A robot's shoulder needs a solid stop between two rubber pads, which catches a lug on the swinging arm from either side with up to 13 kN at a radius of about 113 mm. Measured about the shoulder axis, it sits on a flat land over an 18 mm steel sleeve at radius 117.5 mm, which stands 12 mm out of the land and is clamped by an M8 screw; the pads are ring sectors from radius 98 to 137 mm, 12 mm thick and 12° long, bonded to its flanks. The lug leaves about 55° free between its two end positions, pads included, and 1,500 stops a year go into paint booths.

Two pads take 24° of the free 55°. A plate of 26° brings the whole stop to 50° and leaves some play at both ends.

The plate is laser-cut from 12 mm mild steel, flush with the sleeve and as thick as the pads. Its flanks are radial and run from radius 98 to 137 mm, so each pad is backed over its full face.

The one hole is reamed to 18 mm for the bonded sleeve, which carries the blow into the land and spares the screw. At 13 kN the hole's wall bears 13,000 / (18 × 12) ≈ 60 MPa, and 10.5 mm of steel remains on either side of it. The force passes 7 mm beside the sleeve's centre at first contact, and about 1 mm once the pad is flat, so the clamping must also resist a twist, which is still to be tested. Paint protects the plate.

The part in CadQuery (millimetres):

```python
"""Shoulder damper plate."""

import math
import cadquery as cq

LEAD_IN = 0.5


def polar(r, angle):
    return r * math.cos(math.radians(angle)), r * math.sin(math.radians(angle))


inner, outer = 98, 137
plate_half = 13
sleeve_outside = 18
DAMPER_SHEET = 12

plate = (
    cq.Workplane("XY")
    .moveTo(*polar(inner, -plate_half))
    .lineTo(*polar(outer, -plate_half))
    .threePointArc((outer, 0), polar(outer, plate_half))
    .lineTo(*polar(inner, plate_half))
    .threePointArc((inner, 0), polar(inner, -plate_half))
    .close()
    .extrude(DAMPER_SHEET)
    .edges("|Z")
    .fillet(1)
)

# sleeve hole
plate = (
    plate.faces(">Z")
    .workplane(origin=((inner + outer) / 2, 0, DAMPER_SHEET))
    .cskHole(sleeve_outside, sleeve_outside + 2 * LEAD_IN, 90)
)

result = plate
```
